- Closes the open end of a hinge eye in the side of a webcam's clip, and keeps the hinge pin from walking out.
- The eye is a hole of 2.0 in PC-ABS. Its mouth widens to 2.3 over the first 0.3.
- The pin's end lies 2.0 below the clip's side and must not be pushed further in.
- Fingers slide over the spot, so nothing sharp may show. It may stand up to 0.6 proud.
- It stays bright in an office and under skin contact.
- It goes in with one straight push and is never removed.
- 400,000 a year, four to a product.

At 400,000 a year this should be one blow on a piece of wire and a rolled knurl, with no turning. Cold-heading stainless 304 gives the dome and the pointed end together, and the steel stays bright without plating.

The plug is 2.03 in diameter before knurling, for the 2.0 hole. A moulded hole can vary by more than that 0.03, so the grip comes from the knurl: its crests, which the program does not draw, stand 0.3 over the hole, at 2.3 across. The knurl starts 0.3 down, below the widened mouth, so that no crest shows. The plug reaches 1.9 below the clip's side, which leaves 0.1 to the pin. The last 0.3 tapers by 0.15 a side and finds the hole by itself.

The dome rises 0.4 and meets the plug at its full diameter. A wider head would leave an edge for a fingernail.

CAD program (FreeCAD, mm):

```python
"""Pin cap. From the clip's side at z = 0: the dome above it, the plug below, drawn without its knurl."""

import math

import FreeCAD as App
import Part
from FreeCAD import Vector

PIN_CAP_D, PIN_CAP_L, PIN_CAP_DOME = 2.03, 1.9, 0.4  # a knurled, domed plug shuts each eye

r = PIN_CAP_D / 2
dome_r = (r**2 + PIN_CAP_DOME**2) / (2 * PIN_CAP_DOME)
half = math.asin(r / dome_r) / 2

top = Vector(0, 0, PIN_CAP_DOME)
middle = Vector(dome_r * math.sin(half), 0, PIN_CAP_DOME - dome_r * (1 - math.cos(half)))
rim = Vector(r, 0, 0)

dome = Part.Arc(top, middle, rim).toShape()
plug = Part.makePolygon([
    rim,
    Vector(r, 0, 0.3 - PIN_CAP_L),
    Vector(r - 0.15, 0, -PIN_CAP_L),
    Vector(0, 0, -PIN_CAP_L),
    top,
])
profile = Part.Face(Part.Wire([dome] + plug.Edges))
cap = profile.revolve(Vector(0, 0, 0), Vector(0, 0, 1), 360)

result = cap
Part.show(result)
```
